- Takes the heat of a small computer module inside a robot's plastic head, which has a few air slots but no fan.
- Datum: the module's centre, x and y along the board.
- Module: 40.5 × 40.5, 2.8 high on its board, 2 W. An adhesive thermal pad, 36.5 × 36.5 × 0.5, lies on it and is all that holds the part.
- Along y, keep within ±24: beyond that are screw heads, a ribbon socket and an aerial plug that is pressed on by hand last.
- Along x the part may pass the module by 15 on either side.
- Handled bare by assemblers.
- 20,000 a year.

In still air, surface is what counts. The module's own top has 1,640 mm². A plate of 64 × 43 mm offers 2,750 mm² on top: about 1.7 times as much. Another 1,110 mm² underneath, beyond the module, lies only 3.3 mm from the board, where air hardly moves, so it isn't counted. At 10 W/m²K, 2 W would then warm the plate some 73 K above the air in the head, against about 120 K for the bare module. That is an estimate, to be tested in the assembled head. But with the air in there at 35 °C it means about 108 °C, and such modules are commonly rated to 85 °C at most: as drawn, the plate is too small.

Its two 43 mm ends must be turned up by 10 mm, away from the board, where the head has room. The blank grows by some 20 mm and takes a bending stroke more, while the outline stays 64 × 43 mm. The four new faces add 1,720 mm², which makes 4,470 mm² in all: some 45 K, or 80 °C, to be tested likewise.

The plate is long along x, where there is room. Along y it stops at 21.5 mm, so fingers can still press on the aerial plug.

Nearly pure aluminium conducts well, and 1 mm is enough to carry the heat outward while staying light: 64 × 43 × 1 mm weighs about 7 g, which the adhesive pad holds easily. The plate is flat, so one blanking stroke makes it. Corners of 3 mm and tumbling take off the sharp edges.

The model, in CadQuery:

```python
"""Heat spreader."""

import cadquery as cq

SPREADER = (64, 43, 1)

result = cq.Workplane("XY").box(*SPREADER, centered=(True, True, False)).edges("|Z").fillet(3)
```
